Two of the compound gears in an actuator's train need the same toothed wheel, pressed onto a hardened steel seat 2.22 mm across and at least 1.6 mm long, against a shoulder at its rear. Each wheel is driven by a ten-tooth pinion of module 0.3, 25-degree pressure angle and +0.15 profile shift, 4.8 mm away, for a reduction of 2.2. From the shoulder, the pinion's teeth run from −0.2 mm to at least 1.85 mm. The case wall comes within 3.8 mm of the wheel's axis. The heavier-loaded wheel passes 40 mNm at peak and turns at up to 1,030 rpm, in grease. The year's need is 10,000.

A ten-tooth driver and a reduction of 2.2 give 22 teeth. With a profile shift of −0.15, against the pinion's +0.15, the centre distance stays at 4.8 mm. The tips reach 3.56 mm from the axis, inside the 3.8 mm to the wall.

The heavier case decides for both wheels: 40 mNm / 3.3 mm = 12 N at the teeth. Steel 42CrMo4, bought quenched and tempered, carries that without hardening after cutting. It also keeps its grip on the seat, where a plastic wheel would creep.

The wheel is a plain disc, 1.5 mm wide. It lies fully within the pinion's teeth and leaves the end of the seat standing proud. The 2.2 mm bore gives 0.02 mm of interference. A 0.15 mm chamfer at its rear mouth finds the seat as the press starts.

The part in CadQuery (millimetres):

```python
"""Gear wheel. The wheel of the third and of the fourth gear"""

import math
import cadquery as cq

MODULE, PRESSURE_ANGLE = 0.3, 25  # common to the whole train, whose plastic gears need the broad root of a steeper flank
WHEEL = 22
SHIFT = -0.15
BACKLASH = 0.04  # thinning of a tooth
WHEEL_X = (8.5, 10.0)  # the wheel's faces, motor first
WHEEL_SEAT_D = 2.2


def gear_outline(teeth):
    """Involute spur teeth with rounded roots, the first on the x axis."""
    alpha, pitch = math.radians(PRESSURE_ANGLE), MODULE * teeth / 2
    base, tip = pitch * math.cos(alpha), MODULE * (teeth / 2 + 1 + SHIFT)
    root = tip - 2.25 * MODULE
    thick = MODULE * (math.pi / 2 + 2 * SHIFT * math.tan(alpha)) - BACKLASH
    foot = root + 0.25 * MODULE
    involute = lambda a: math.tan(a) - a
    half = lambda r: thick / (2 * pitch) + involute(alpha) - involute(math.acos(min(base / r, 1)))
    polar = lambda r, a: (r * math.cos(a), r * math.sin(a))
    middle, step = 0.6 * base + 0.4 * tip, 2 * math.pi / teeth

    outline = cq.Workplane("XY").moveTo(*polar(foot, -half(base)))
    for a in (k * step for k in range(teeth)):
        outline = (
            outline.lineTo(*polar(base, a - half(base)))
            .threePointArc(polar(middle, a - half(middle)), polar(tip, a - half(tip)))
            .threePointArc(polar(tip, a), polar(tip, a + half(tip)))
            .threePointArc(polar(middle, a + half(middle)), polar(base, a + half(base)))
            .lineTo(*polar(foot, a + half(base)))
            .threePointArc(polar(root, a + step / 2), polar(foot, a + step - half(base)))
        )
    return outline.close()


wheel = (
    gear_outline(WHEEL)
    .extrude(WHEEL_X[1] - WHEEL_X[0])
    .faces(">Z")
    .workplane(origin=(0, 0, 0))
    .hole(WHEEL_SEAT_D)
)

# lead at the mouth of the seat
wheel = wheel.edges(cq.selectors.NearestToPointSelector((0, 0, 0))).chamfer(0.15)

result = wheel
```
